- Takes torque along a robot's forearm, from a gear wheel at the elbow to a bevel gear at the wrist.
- Datum: the rear face of the elbow bearing; lengths run toward the wrist.
- Bearings: 30 x 55 x 13, at 0 and at 746 mm. Circlips hold the elbow one from behind and the wrist one from in front.
- Wheel: 30 mm bore, from -24 to -1.5 mm. Bevel gear: 30 mm bore, back face at 761 mm. Another bearing fills that gear's bore from 788 mm on.
- Both gears are keyed.
- A 19 mm shaft turns inside this one, and a tube with a 40 mm bore turns outside it. On that tube's wrist end sits a gear that narrows to a 38 mm bore from 673 to 719 mm.
- Torque 82 N m peak, reversing, at 1,100 rpm. A 41:1 reducer follows, and twist in the shaft shows as play at the tool.
- 3,000 a year.

Between a 19 mm shaft and a 40 mm bore there is room for a tube of 35 mm with a 21 mm bore, leaving 2.5 mm outside, or 1.5 mm in the gear's 38 mm bore, and 1 mm inside. At 82 N m it twists 0.36° between the gears, which the reducer cuts to 0.009° at the joint.

The ends step down to 30 mm, so the bearings stand against shoulders. The wall there is only 4.5 mm. A standard key seat, 4 mm deep, would leave 0.5 mm of it; low keys need 3.1 mm and leave 1.4 mm. Torsion in the plain 30 mm end is about 20 MPa, and tempered 42CrMo4 gives margin for the notch.

Overall length is 811 mm, from 1 mm inside the wheel's bore to the bearing in the bevel gear. The tube is turned at its ends, given its key seats and two circlip grooves, and ground where bearings and gears sit.

CAD program (CadQuery, mm):

```python
"""Bend shaft.

z = 0 is its elbow end, 23 mm behind the rear face of the elbow bearing, and z runs toward the wrist.
BEND_SHAFT counts from the elbow's axis, where that face lies at 311 mm.
"""

import cadquery as cq

KEYS = {30: (8, 18, 3.1)}  # DIN 6885-3, low keys for the tubes, by shaft: width, length, shaft depth
SHAFT_CLIPS = {30: (28.6, 1.5)}  # DIN 471, by shaft: groove, thickness
LEAD_IN = 0.5
BEARING_FIT = 0.01
PLAY = 0.1
ROLL_X = 1070
ROLL_WHEEL_X = 301
SEAL_ROOM = 10
# start, steps (diameter, end), bore, key seats (diameter, middle), circlip grooves (diameter, start)
BEND_SHAFT = (288, ((30 + BEARING_FIT, 324), (35, 1057), (30 + BEARING_FIT, 1099)), 21, ((30, 299), (30, 1086)), ((30, ROLL_WHEEL_X + SEAL_ROOM - 1.6), (30, ROLL_X)))

start, steps, bore, keys, clips = BEND_SHAFT

# The half section of the turned piece
points = [(bore / 2, 0)]
bottom = 0
for d, end in steps:
    points += [(d / 2, bottom), (d / 2, end - start)]
    bottom = end - start
points.append((bore / 2, bottom))

part = cq.Workplane("XZ").polyline(points).close().revolve(360, (0, 0), (0, 1))

# A lead-in on each outer corner
part = part.faces("<Z or >Z").edges("%CIRCLE").chamfer(LEAD_IN)
part = part.edges(cq.selectors.RadiusNthSelector(-1)).chamfer(LEAD_IN)

# Circlip grooves
for d, clip_start in clips:
    groove, thickness = SHAFT_CLIPS[d]
    part = part.cut(
        cq.Workplane("XY", origin=(0, 0, clip_start - start))
        .circle(groove / 2 + 2)
        .circle(groove / 2)
        .extrude(thickness + PLAY)
    )

# Key seats
for d, middle in keys:
    width, length, shaft_depth = KEYS[d]
    part = part.cut(
        cq.Workplane("YZ", origin=(d / 2 - shaft_depth, 0, middle - start))
        .slot2D(length, width, 90)
        .extrude(shaft_depth + 1)
    )

result = part
```
